Your part is the level surface that a 5.8 kg wire feeder stands on, behind the elbow of a welding robot.

Distances run rearward from the elbow housing's pad and sideways from the vertical plane through the forearm's axis, left positive. The feeder's foot reaches from 34 mm ahead of the pad to 225 mm behind it, and from -74 to +60 mm sideways. It is held by four M8 bolts: 15 and 147 mm back at -62, and 45 and 105 mm back at +51.

Below you stand a 6 mm upright, against the pad and from -76 to +6 mm, and behind it a 4 mm lengthwise rib at about -35 mm that reaches 163 mm back. Both are steel and carry you. The feeder's centre of gravity lies 85 mm above you, at +15 mm. Expect 5 g in any direction and spatter from above. Fitters handle the edges when they change feeders. The yearly need is 300.

The rib stands off-centre, so the table mainly bends sideways over it. At 5 g the feeder pulls with 285 N, at worst on a lever of √(50² + 85²) = 99 mm: 28 N m. Over the 157 mm of rib, a 4 mm plate has a section modulus of 157 × 4²/6 = 419 mm³, which gives 67 MPa. That is low for S235, and 4 mm also welds to upright and rib without much warping. The nut of the bolt 15 mm back leaves only 1.5 mm to the upright, too little for a 3 mm fillet. So the upright is welded along its front, which is free above the pad, and its rear has no weld for the 30 mm next to its right edge. That keeps the nut flat on the table.

The main outline is 264 x 150 mm. It passes the feeder's foot by 2 to 3 mm at front, rear and left, and by 14 mm on the right, so the whole foot is supported. A tab of 28 x 40 mm extends the right rear corner. The four bolt holes are 9 mm.

It is a flat laser-cut blank with no folds. The outer corners are rounded by 4 mm and the piece is tumbled, so that no edge cuts a hand. Paint follows after welding.

CAD program (FreeCAD, mm):

```python
"""Feeder table. x runs forward from the elbow's axis, so the housing's pad lies at x = -85; y runs left, and the top face lies on z = 90."""

import FreeCAD as App
import Part
from FreeCAD import Vector

CLEARANCE = {2.5: 2.9, 3: 3.4, 4: 4.5, 5: 5.5, 6: 6.6, 8: 9, 10: 11, 12: 13.5}

TABLE_Z = 90
TABLE_T = 4
TABLE = ((-340, -88), (-48, -88), (-48, 62), (-312, 62), (-312, -48), (-340, -48))
TABLE_R = 4
FEEDER_SCREWS = ((-232, -62), (-100, -62), (-190, 51), (-130, 51))  # the nut at x = -100 ends 1.5 mm behind the upright, whose rear has no weld there

bottom = TABLE_Z - TABLE_T
corners = [Vector(x, y, bottom) for x, y in TABLE]
table = Part.Face(Part.makePolygon(corners + corners[:1])).extrude(Vector(0, 0, TABLE_T))
table = table.makeFillet(TABLE_R, [e for e in table.Edges if e.BoundBox.ZLength > TABLE_T / 2])

holes = [Part.makeCylinder(CLEARANCE[8] / 2, TABLE_T + 2, Vector(x, y, bottom - 1)) for x, y in FEEDER_SCREWS]
table = table.cut(holes)

result = table
Part.show(result)
```
